Part of a toy that throws a small figure upward: this piece holds the sprung launcher down until a blow pushes it back. Coordinates in mm: x from the centre plane, y rearward, z up.

- Slides along y in guides at x ±18.3 to ±21.1, with a slot from z 60.5 to 62.7. Travel is 1.8 mm.
- The blow arrives through a 4 mm wide nub at x 0, z 59.6 to 60.2. At rest it stands at y -19.55, and it must travel about 1.6 mm before contact.
- The launcher pushes up with 2.2 N on two pads, x ±6 to ±10, whose rear edge is at y 1.7. Their tops slope 8°, lower toward the rear.
- Pressing the launcher down by hand must re-latch it.
- Two springs, 3 mm outside and 10 mm long when fitted, bear at x ±15.5, z 61.6, with their far ends at y 13.6. They press 0.14 N together.
- The front shell's inner wall, at y -22.8, stops the latch against these springs. The wall is open within x ±7.8, where the blow comes through.
- The figure rises through it: 34.6 mm wide, reaching forward to y -13.3.
- Runs greased, indoors. 100,000 a year.

The push comes from the front and the pads lie behind the figure, so the latch is a yoke that runs round him. Its inner sides stand at x ±18.3, 1 mm clear of his hands.

Acetal suits a part that slides and has to let go with little force. It is moulded flat, 2 mm thick, which leaves 0.1 mm above and below in the guides. The front bar is 3.6 mm deep, so that it reaches down to the nub and bears a push at its middle while the springs resist at the sides. Its face at y -17.9 gives the nub its free travel.

Two teeth reach in over the pads and bite 0.7 mm, well inside the 1.8 mm of travel. Their undersides follow the 8° slope, so the launcher's force helps the release while friction still holds. On top, a 58° ramp lets the returning launcher push the latch aside. Small pegs at the rear centre the springs. Two fingers at x ±8.1 to ±9.5 reach forward to y -22.7, beside the opening in the front wall. They meet that wall after 0.1 mm, and so keep the latch in its place at rest.

CAD program (CadQuery, mm):

```python
"""Launcher latch. A yoke round the figure: the nub pushes its front, and its two teeth slide off the launcher's pads."""

import math
import cadquery as cq


def across(*half):
    """A symmetric outline from its left half."""
    return [*half, *((-u, v) for u, v in reversed(half) if u)]


LATCH_Z = (60.6, 62.6)
LATCH_BEAM_Z = 59.0
SEAR_SLOPE, COCKING_SLOPE = (math.tan(math.radians(angle)) for angle in (8, 58))  # the sear leans by less than its friction
LATCH = [(12, -17.9), (20.5, -13.5), (20.5, 3.6), (7.4, 3.6), (7.4, 1), (18.3, 1), (18.3, -11.3), (10, -15.5)]
LATCH_SPRING_X = 15.5


def sear_z(y):
    """The face on which the launcher's pads bear under the latch's teeth."""
    return LATCH_Z[0] + SEAR_SLOPE * (LATCH[4][1] + 1 - y)


low, high = LATCH_Z
beam = across(*LATCH[:2], (LATCH[1][0], LATCH[-2][1]), *LATCH[-2:])
part = (
    cq.Workplane("XY", origin=(0, 0, low))
    .polyline(across(*LATCH)).close().extrude(high - low)
    .polyline(beam).close().extrude(LATCH_BEAM_Z - low)  # the front is a deep beam
    .pushPoints([(-8.8, -19.85), (8.8, -19.85)]).rect(1.4, 5.7).extrude(1.2)
)
springs = (
    cq.Workplane("XY", origin=(0, 0, low + 0.3))
    .pushPoints([(-LATCH_SPRING_X, 4.3), (LATCH_SPRING_X, 4.3)])
    .rect(1.4, 2.6)
    .extrude(high - low - 0.6)
)
part = part.union(springs)

tooth, lip = LATCH[4][1] - 0.1, low + 0.4
ramp = [(tooth, lip), (tooth + (high + 0.1 - lip) / COCKING_SLOPE, high + 0.1), (tooth, high + 0.1)]
sear = [(tooth, sear_z(tooth)), (tooth + 1.1, low), (tooth, low)]
for outline in (ramp, sear):
    cutter = cq.Workplane("YZ", origin=(7, 0, 0)).polyline(outline).close().extrude(3.4)
    part = part.cut(cutter).cut(cutter.mirror("YZ"))

result = part
```
